- Battery seat at the tail of a camera drone, under a boom tube.
- It is held by two tube clamps, 60 mm apart along the boom. Each has two M3 screws, 31 mm apart across it; posts of 6 mm diameter stand on the plate round these screws. The screws' heads, 5.5 mm across and 3 mm high, lie under the plate, on the battery's side.
- The boom's underside runs 3 mm above the plate, along its middle.
- The battery weighs 1 kg. Two hook-and-loop straps, up to 15 mm wide and 3 mm thick, go round it and have to be threaded through the seat.
- The clamps slide along the boom for balance, and the seat moves with them.
- Weight counts double here, far behind the craft's centre.
- Outdoors. 3,000 a year.

At the tail every gram needs another at the nose, so the seat is only a small rectangle of 2 mm carbon-fibre laminate, 38 x 68 mm, routed without a tool, with a foam pad under it.

Four 3.2 mm holes on 31 x 60 mm match the clamps. The plate runs 4 mm past them lengthwise and 3.5 mm across, just enough to back the 6 mm posts.

Four slots, 16 x 4.5 mm, lie in pairs 14 mm apart. A strap goes up through one slot, over the strip between and down through the other, then round the battery. The boom leaves 3 mm over the strip, so the thickest strap has no play there and its soft pile must give as it is pulled through. The two straps lie 25.5 mm apart along the seat.

Taken at mid span, 10 N between clamps 60 mm apart gives 126 N mm where the slots begin. The 29 mm of material left there sees under 7 MPa, so a thicker plate would only add weight. The corners are rounded by 3 mm.

A pad of 6 mm closed-cell rubber foam is stuck to the plate's underside. Against the bare plate the straps would pull a soft battery up on four screw heads that stand 3 mm proud, and could damage it. The pad reaches 3 mm past the heads, so it can be squeezed to half its thickness before the battery meets them. It has the plate's outline and the same four slots, and an 8 mm square cut from each corner clears the heads by over 1 mm. It adds about 2 g.

CAD program (build123d, mm):

```python
"""Boom plate. A pad of 6 mm foam, cut clear of the screws' heads, is stuck to its underside at z = 0, and not drawn."""

from build123d import *

PLATE_T = 2
M3_HOLE = 3.2
TIP_CLAMPS = (218, 278)
BOOM_SCREW_PITCH = 31
TIP_PLATE_W, TIP_MARGIN, TIP_SLOT = 38, 4, (16, 4.5, 14)  # slots: length, width, pitch

span = TIP_CLAMPS[1] - TIP_CLAMPS[0]
length, width, pitch = TIP_SLOT
with BuildPart() as plate:
    with BuildSketch():
        RectangleRounded(TIP_PLATE_W, span + 2 * TIP_MARGIN, 3)
        with GridLocations(BOOM_SCREW_PITCH, span, 2, 2):
            Circle(M3_HOLE / 2, mode=Mode.SUBTRACT)
        with GridLocations(pitch, span / 2 - width, 2, 2):
            SlotOverall(length, width, rotation=90, mode=Mode.SUBTRACT)
    extrude(amount=PLATE_T)

result = plate.part
```
